We need the visible top of a toy quadcopter. It closes the hull and holds the drives down. Datum: craft centre, z = 0 on the seam; four rotor axes at (±70, ±70).
- Lower shell: 1.7 mm screws come up 3.8 mm past the seam, 41 and 68 mm out along each diagonal. Each enters through a cup, 3.8 mm bore, 1.2 high.
- Drive carrier: tower top at z 3, Ø7.2, on each rotor axis, to be held down.
- Turning adapter, Ø5, rises through the shell there. The propeller hub's underside is at z 11.3.
- Motor, Ø7, 13.84 mm inboard of each rotor: top at z 8, leads looping to z 10.5. Blades pass above it at z 15. It must not rise more than 0.5 mm.
- Guard screw, 1.7 mm, 16.6 mm outboard of each rotor, up to z 4.
Leave the leads a way across the screw rows, up to z 3.5. Glossy finish. 100,000 a year.

A glossy, knock-resistant cover suggests moulded ABS. I keep the wall at 0.9 mm, part it on the seam, and gate it in the middle of the dome so that the four arms fill alike.

The dome is 16 mm high and falls along the arms. Over each rotor a crown rises to z 9, which leaves 2.3 mm under the propeller hub. Its 6 mm hole clears the adapter by about half a millimetre all round, and a collar round the hole bears on the carrier's tower. Over each motor a hump rises to z 12: 11.1 inside for the leads, and 3 mm below the blades. A rib in it stops 0.4 mm above the motor, so the motor can't climb out of mesh.

Screw bosses stand on cross ribs that end at z 3.5, above the leads. Their roots have only 0.23 mm radii, because more plastic there would sink the glossy face. Even so, the bosses, the cross ribs and the motor stops miss the glossy finish as drawn. At the skin the walls of all eight bosses are 1.2 to 1.3 mm thick, and the cross ribs and motor stops 0.94 to 0.99 mm, all more than the wall itself. They will leave sink marks over the bosses, and sink lines across the arms and on the humps. Before the mould is cut, the cross ribs and motor stops must be thinned to 0.5 mm at the skin. Bosses that thin would split round their screws, so a round recess in the face over each, 5 mm across and 0.2 mm deep, must hide its mark. The model still has the thick ribs and stops, and lacks the recesses.

The part in build123d (millimetres):

```python
"""Upper shell."""

import math
from functools import cache
from build123d import *

SPACING = 140
ARM = SPACING / math.sqrt(2)
ARM_ANGLES = (135, 45, -45, -135)  # front left, front right, rear right, rear left
WALL = 0.9
DRAFT = 1
CORNER_R, ROOT_R = WALL / 2, WALL / 4  # inside corners; the smaller at the screw bosses and their ribs, where more would sink the glossy face
JUNCTION = 1.3  # upright corners between ribs and bosses are so much rounder than their roots
SCREW_L = 5
PILOT_D = 1.35
BOSS_D = 3.6
ARM_ROOT, ARM_TIP, ARM_END, WAIST_R = 19.7, 6.3, 84, 28  # half widths at the centre and at ARM_END
TOP_FLANK = ((0, 0, 0), (8.5, 3.6, 2.6), (17, 11.5, 5))  # height, inset at the centre, inset at the tip
DOME = ((0, 16), (12, 15.1), (24, 12.1), (36, 9.5), (52, 7.7), (70, 6.3), (90, 5.2))  # radius, height
CREASE_R = 3
NECK_SEAM, NECK_SEAM_W, NECK_SEAM_DEEP = 73, 0.5, 0.2
GILLS, GILL_W, GILL_SLANT, GILL_DEEP, GILL_Z = (44, 46, 48), 1, 20, 2.4, 2.5
SHELL_SCREWS, BOSS_DEPTHS = (41, 68), (7.8, 5.3)  # along each arm
RIB = 0.9
WIRE_WAY = (-6, 3.5)
POD_R, POD_SIDE_R, POD_NECK_R = 17, 20, 9  # the three radii of its egg shape
POD_H, POD_LEAN, POD_EDGE = 4.5, 10, 3.5
CROWN_R, CROWN_H, CROWN_LEAN, CROWN_EDGE, CROWN_HOLE = 8.2, 9, 25, 2.5, 6
HUMP_R, HUMP_H, HUMP_LEAN, HUMP_EDGE, HUMP_BLEND = 5.7, 12, 5, 1.5, 1
HUMP_VENT, HUMP_VENT_AT = (2.8, 1.3), 78.2
GUTTER_AT, GUTTER_R, GUTTER_DEEP, GUTTER_ANGLE = 13, 1.1, 0.8, 80
LUG_AT, LUG_D = 16.6, 4
MODULE = 0.4
PINION_Z = 9
GEAR_Z = 60
CENTRES = MODULE * (PINION_Z + GEAR_Z) / 2 + 0.04
MOTOR_L = 20
MOTOR_FACE = -12
TOWER_TOP = 3
MOTOR_STOP, MOTOR_STOP_L = 0.4, 4  # the rib in each hump that keeps the motor from rising out of mesh
BASE = (Align.CENTER, Align.CENTER, Align.MIN)


def tan(degrees):
    return math.tan(math.radians(degrees))


def on_arms(along=0, across=0, z=0):
    """The same place on each of the four arms, with x pointing outward."""
    return [Rot(0, 0, angle) * Pos(along, across, z) for angle in ARM_ANGLES]


def post(d, start, end, draft=DRAFT):
    """A round post or core pin about z, of diameter d at its end and wider by its draft at its start."""
    wide = d / 2 + abs(end - start) * tan(draft)
    with BuildPart(mode=Mode.PRIVATE) as p:
        with BuildSketch(Plane.XZ):
            Polygon((0, start), (wide, start), (d / 2, end), (0, end), align=None)
        revolve(axis=Axis.Z)
    return p.part


def x_outline(root_in, tip_in):
    """The plan of the hull: four tapered arms, blended at the waist."""
    root, tip = ARM_ROOT - root_in, ARM_TIP - tip_in
    waist = root / (1 + (root - tip) / ARM_END)
    corners = [(place * Pos(x, y)).position for place in reversed(on_arms()) for x, y in ((ARM_END, -tip), (ARM_END, tip), (waist, waist))]
    with BuildSketch(mode=Mode.PRIVATE) as s:
        Polygon(*corners, align=None)
        fillet(s.vertices().sort_by_distance((0, 0, 0))[:4], WAIST_R + root_in)
    return s.sketch


def egg(inset):
    """The plan of a pod: round outboard, drawn out toward the arm."""
    offset_y = POD_SIDE_R - POD_R
    turn = math.degrees(math.acos(offset_y / (POD_SIDE_R - POD_NECK_R)))
    with BuildSketch(mode=Mode.PRIVATE) as s:
        with BuildLine():
            CenterArc((0, 0), POD_R - inset, -90, 180)
            CenterArc((0, -offset_y), POD_SIDE_R - inset, 90, turn)
            CenterArc((-offset_y * tan(turn), 0), POD_NECK_R - inset, 90 + turn, 180 - 2 * turn)
            CenterArc((0, offset_y), POD_SIDE_R - inset, 270 - turn, turn)
        make_face()
    return s.sketch


def flanks(rows, inset):
    """The hull's sides, lofted through its outlines."""
    return Solid.make_loft([x_outline(root + inset, tip + inset).wire().moved(Pos(0, 0, z)) for z, root, tip in rows])


def sides(face):
    """The edges of the hull's top that run along its arms and round its waists."""
    reach = lambda edge: [math.hypot(v.X, v.Y) for v in edge.vertices()]
    return [e for e in face.edges() if 1 < min(reach(e)) < ARM_END / 2]


def drum(height, lean, edge, inset):
    """One half of a pod, standing on the seam: its sides lean in, and its edge is rounded."""
    with BuildPart(mode=Mode.PRIVATE) as p:
        extrude(egg(inset), height - inset, dir=(0, 0, 1), taper=lean)
        fillet(p.edges().group_by(Axis.Z)[-1], edge - inset)
    return p.part


def cap(radius, height, lean, edge, inset):
    """A cone with a rounded top: a pod's crown, or the hump over its motor."""
    side, foot = radius - inset / math.cos(math.radians(lean)), 1
    with BuildPart(mode=Mode.PRIVATE) as p:
        with BuildSketch(Plane.XZ) as s:
            Polygon((0, foot), (side + (height - foot) * tan(lean), foot), (side + inset * tan(lean), height - inset), (0, height - inset), align=None)
            fillet(s.vertices().group_by(Axis.Y)[-1].sort_by(Axis.X)[-1], edge - inset)
        revolve(axis=Axis.Z)
    return p.part


def rib(length, start, end):
    """A drafted rib along y, thinnest at its end."""
    with BuildPart(mode=Mode.PRIVATE) as p:
        with BuildSketch(Plane.XZ):
            root = RIB / 2 + abs(end - start) * tan(0.6)
            Polygon((-root, start), (root, start), (RIB / 2, end), (-RIB / 2, end), align=None)
        extrude(amount=length / 2, both=True)
    return p.part


def upright(edges):
    """Those that run along the pull, where one rib meets another or a boss."""
    return edges.filter_by(lambda e: abs(e.tangent_at().Z) > 0.9)


def roots(edges):
    """Those that lie off the seam, where ribs and bosses meet a shell's skin."""
    return edges.filter_by(lambda e: abs(e.position_at(0.5).Z) > WALL)


def half_width(along):
    return ARM_ROOT - (ARM_ROOT - ARM_TIP) * along / ARM_END


def gutter(radius):
    """The groove that sets off the rim on a pod's outer side; with a larger radius, the wall under it."""
    reach = GUTTER_ANGLE + math.degrees((radius - GUTTER_R) / GUTTER_AT)
    with BuildPart(mode=Mode.PRIVATE) as p:
        with BuildSketch(Plane.XZ.rotated((0, 0, -reach))):
            with Locations(Pos(GUTTER_AT, POD_H - GUTTER_DEEP + GUTTER_R) * Rot(0, 0, 90)):
                Circle(radius)
        revolve(axis=Axis.Z, revolution_arc=2 * reach)
    return p.part


@cache
def upper_hull(inset):
    """The X-shaped part of the upper shell."""
    with BuildPart(mode=Mode.PRIVATE) as hull:
        with BuildSketch(Plane.XZ):
            with BuildLine():
                dome = Spline(*[(r, z - inset) for r, z in DOME], tangents=((1, 0), (1, -0.05)))
                Polyline(dome @ 1, (DOME[-1][0], -1), (0, -1), dome @ 0)
            make_face()
        revolve(axis=Axis.Z)
        add(flanks(TOP_FLANK, inset * 1.08), mode=Mode.INTERSECT)
        fillet(sides(hull.faces().filter_by(GeomType.REVOLUTION)[0]), CREASE_R - inset)
    return hull.part


@cache
def upper_skin(inset=0):
    """The upper shell as one solid; with an inset, the room under it."""
    with BuildPart(mode=Mode.PRIVATE) as pod:
        add(drum(POD_H, POD_LEAN, POD_EDGE, inset))
        add(cap(CROWN_R, CROWN_H, CROWN_LEAN, CROWN_EDGE, inset))
        fillet(pod.edges(Select.NEW), CROWN_EDGE + inset)
        with Locations((-CENTRES, 0)):
            add(cap(HUMP_R, HUMP_H, HUMP_LEAN, HUMP_EDGE, inset))
    with BuildPart(mode=Mode.PRIVATE) as p:
        add(upper_hull(inset))
        with Locations(*on_arms(ARM)):
            add(pod.part)
        if not inset:
            height = lambda shape: max(v.Z for v in shape.vertices())
            humps = [f for f in p.faces().filter_by(GeomType.CONE) if height(f) > CROWN_H + 1]
            fillet([e for f in humps for e in f.edges() if height(e) < CROWN_H + 1], HUMP_BLEND)
    return p.part


@cache
def upper_openings():
    """All that is sunk into the upper shell from above."""
    with BuildPart(mode=Mode.PRIVATE) as arm:
        with Locations((ARM, 0)):
            add(post(CROWN_HOLE, HUMP_H, TOWER_TOP))
        with Locations((ARM + LUG_AT, 0, 0)):
            Cylinder(PILOT_D / 2, HUMP_H, align=BASE)
        with BuildSketch(Plane.XY.offset(WIRE_WAY[1])):
            with Locations((HUMP_VENT_AT, 0)):
                SlotOverall(*HUMP_VENT, rotation=90)
        extrude(amount=HUMP_H)
        with BuildSketch(Plane.XY.offset(GILL_Z)):
            for side in (1, -1):
                with Locations(*[(along, side * half_width(along)) for along in GILLS]):
                    Rectangle(GILL_W, 2 * GILL_DEEP, rotation=-side * GILL_SLANT)
        extrude(amount=HUMP_H, taper=-0.6)
    return [place * solid for place in on_arms() for solid in arm.solids()]


def neck_seam(inset):
    """The line across each arm where its pod begins; with an inset, the wall under it."""
    with BuildPart(mode=Mode.PRIVATE) as p:
        with BuildSketch(Plane.XY.offset(-1)):
            with Locations(*on_arms(NECK_SEAM)):
                Rectangle(NECK_SEAM_W + 2 * inset, ARM_ROOT)
        extrude(amount=HUMP_H, taper=-DRAFT)
        add(upper_hull(inset + NECK_SEAM_DEEP), mode=Mode.SUBTRACT)
        split(bisect_by=Plane.XY)
    return p.part


@cache
def upper_outside():
    with BuildPart(mode=Mode.PRIVATE) as p:
        add(upper_skin())
        with Locations(*on_arms(ARM)):
            add(gutter(GUTTER_R), mode=Mode.SUBTRACT)
        add(neck_seam(0), mode=Mode.SUBTRACT)
        with Locations(*on_arms(ARM + LUG_AT)):
            add(post(LUG_D - 2 * POD_H * tan(DRAFT), 0, POD_H))
        add(upper_openings(), mode=Mode.SUBTRACT)
    return p.part


def ribbed_boss():
    """A screw boss of the upper shell, on its rib across the arm"""
    with BuildPart(mode=Mode.PRIVATE) as p:
        add(post(BOSS_D - 0.2, HUMP_H, 0))
        add(rib(2 * ARM_ROOT, HUMP_H, WIRE_WAY[1]))
        fillet(upright(p.edges(Select.NEW)), JUNCTION * ROOT_R)
    return p.part


@cache
def upper_room():
    """The hollow of the upper shell, less its bosses, ribs, motor stops and the collars that hold the carriers down, all blended into the skin"""
    with BuildPart(mode=Mode.PRIVATE) as fittings:
        with Locations((ARM, 0)):
            add(post(CROWN_HOLE + 2 * WALL, HUMP_H, TOWER_TOP))
            add(gutter(GUTTER_R + WALL))
        with Locations((ARM - CENTRES, 0)):
            add(rib(MOTOR_STOP_L, HUMP_H, MOTOR_FACE + MOTOR_L + MOTOR_STOP), rotation=(0, 0, 90))
    with BuildPart(mode=Mode.PRIVATE) as pilots:
        for along, depth in zip(SHELL_SCREWS, BOSS_DEPTHS):
            with Locations((along, 0)):
                Cylinder(PILOT_D / 2, SCREW_L, align=BASE)
                add(post(PILOT_D - 0.25, SCREW_L - 0.5, depth))
    with BuildPart(mode=Mode.PRIVATE) as p:
        add(upper_skin(WALL))
        with Locations(*[place for along in SHELL_SCREWS for place in on_arms(along)]):
            add(ribbed_boss(), mode=Mode.SUBTRACT)
        fillet(roots(p.edges(Select.NEW)), ROOT_R)
        with Locations(*on_arms()):
            add(fittings.part, mode=Mode.SUBTRACT)
        fillet(roots(p.edges(Select.NEW)), CORNER_R)
        with Locations(*on_arms(ARM + LUG_AT)):
            add(post(LUG_D - 2 * POD_H * tan(DRAFT), POD_H, 0), mode=Mode.SUBTRACT)
        add(neck_seam(WALL), mode=Mode.SUBTRACT)
        with Locations(*on_arms()):
            add(pilots.part)
    return p.part


with BuildPart() as p:
    add(upper_outside())
    add(upper_room(), mode=Mode.SUBTRACT)

result = p.part
```
